Cut meat waits in this tray on top of a grinder's feed neck and is swept by hand into the opening. The tray's underside rests on the neck's flat end, 74 mm across with a 45.5 mm hole, and a 45 mm tube, joined to the tray's floor for good, plugs into that hole; a pusher's 58 mm collar lies on the floor round the opening. The neck's axis is 49 mm in front of a housing 240 mm long, and the tray should lie mostly over that housing so that the machine doesn't tip forward. It holds 2 kg of meat and takes 100 N from a hand on the middle of its floor, within 260 mm of width and 100 mm of height. It is washed hot, and 3,000 are needed yearly.

Two kilograms of meat is about 2 litres. A tray of 222 x 325 mm, 45 mm high, has 496 cm² of floor and holds about 2.4 l.

The feed hole is 71 mm off the middle, toward the front. The tray then reaches 233 mm back from the neck, and most of the meat's weight lies over the housing.

It is deep drawn from 1.2 mm stainless 304, which gives a seamless pan with nothing to scrub out. The draw asks for generous shapes: 60 mm corners, walls leaning out 14°, and a wide radius from floor to wall that also lets a hand sweep the meat out. The rim turns outward and slightly down, which stiffens it, and its trimmed edge is rounded for the hands.

The hole is 45.3 mm, a close fit for welding the 45 mm tube. It is pierced after the draw, since drawing would pull it out of round.

CAD program (FreeCAD, mm):

```python
"""Tray. The origin is the middle of the floor's underside, 71 mm behind the neck's axis; -Y is the front."""

import math

import FreeCAD as App
import Part
from FreeCAD import Vector

TRAY_W, TRAY_L, TRAY_R, TRAY_H, TRAY_SHEET, TRAY_BACK = 222, 325, 60, 44, 1.2, 71
TRAY_RIM, TRAY_SLOPE, TRAY_LIP = 10, 11, 5
TRAY_HOLE = 45.3
TRAY_WALL = [(10, 0), (TRAY_R - TRAY_RIM - TRAY_SLOPE, 0, 12), (TRAY_R - TRAY_RIM, TRAY_H, 3.5),
             (TRAY_R - TRAY_LIP, TRAY_H, 6), (TRAY_R + TRAY_LIP, TRAY_H - TRAY_LIP)]


def wall_side(wall, trim, d):
    """Corners (x, y, radius) of the sheet's face at distance d to the left of the wall line."""
    angles = [math.atan2(q[1] - p[1], q[0] - p[0]) for p, q in zip(wall, wall[1:])]
    corners = [(wall[0][0], wall[0][1] + d, 0)]
    for (x, y, radius), a, b in zip(wall[1:-1], angles, angles[1:]):
        middle, half = (a + b) / 2, (b - a) / 2
        reach = d / math.cos(half)
        corners.append((x - reach * math.sin(middle), y + reach * math.cos(middle),
                        radius - math.copysign(d, d * half)))
    # the lip ends upright at the trim line
    x, y = wall[-2][:2]
    end = y + (trim - x) * math.tan(angles[-1]) + d / math.cos(angles[-1])
    return corners + [(trim, end, 0.3)]


def rounded_wire(outline, origin):
    """Closed upright wire through the corners (x, y, radius), with y along Z."""
    points = [origin + Vector(x, 0, y) for x, y, radius in outline]
    arcs = []
    for i, p in enumerate(points):
        radius = outline[i][2]
        back = (points[i - 1] - p).normalize()
        ahead = (points[(i + 1) % len(points)] - p).normalize()
        half = back.getAngle(ahead) / 2
        reach = radius / math.tan(half)
        middle = p + (back + ahead).normalize() * (radius / math.sin(half) - radius)
        arcs.append((p + back * reach, middle, p + ahead * reach))

    edges = []
    for i, (start, middle, end) in enumerate(arcs):
        if outline[i][2]:
            edges.append(Part.Arc(start, middle, end).toShape())
        edges.append(Part.LineSegment(end, arcs[(i + 1) % len(arcs)][0]).toShape())
    return Part.Wire(edges)


def pan(wall, trim):
    """A flat floor with a wall swept round it; the trimmed edge is polished round."""
    r = wall[0][0]
    x, y = TRAY_W / 2 - TRAY_R + r, TRAY_L / 2 - TRAY_R + r
    c = r * (1 - math.sqrt(0.5))
    floor = Part.Wire([
        Part.LineSegment(Vector(x, r - y, 0), Vector(x, y - r, 0)).toShape(),
        Part.Arc(Vector(x, y - r, 0), Vector(x - c, y - c, 0), Vector(x - r, y, 0)).toShape(),
        Part.LineSegment(Vector(x - r, y, 0), Vector(r - x, y, 0)).toShape(),
        Part.Arc(Vector(r - x, y, 0), Vector(c - x, y - c, 0), Vector(-x, y - r, 0)).toShape(),
        Part.LineSegment(Vector(-x, y - r, 0), Vector(-x, r - y, 0)).toShape(),
        Part.Arc(Vector(-x, r - y, 0), Vector(c - x, c - y, 0), Vector(r - x, -y, 0)).toShape(),
        Part.LineSegment(Vector(r - x, -y, 0), Vector(x - r, -y, 0)).toShape(),
        Part.Arc(Vector(x - r, -y, 0), Vector(x - c, c - y, 0), Vector(x, r - y, 0)).toShape(),
    ])

    # a left turn tightens the upper face and widens the lower one
    upper = wall_side(wall, trim, TRAY_SHEET / 2)
    lower = wall_side(wall, trim, -TRAY_SHEET / 2)

    outline = lower + upper[::-1]
    section = rounded_wire(outline, Vector(TRAY_W / 2 - TRAY_R, r - y, TRAY_SHEET / 2))
    rim = floor.makePipeShell([section], True, False, 1)
    return Part.Face(floor).extrude(Vector(0, 0, TRAY_SHEET)).fuse(rim).removeSplitter()


hole = Part.makeCylinder(TRAY_HOLE / 2, TRAY_SHEET, Vector(0, -TRAY_BACK, 0))

result = pan(TRAY_WALL, TRAY_R).cut(hole)
Part.show(result)
```
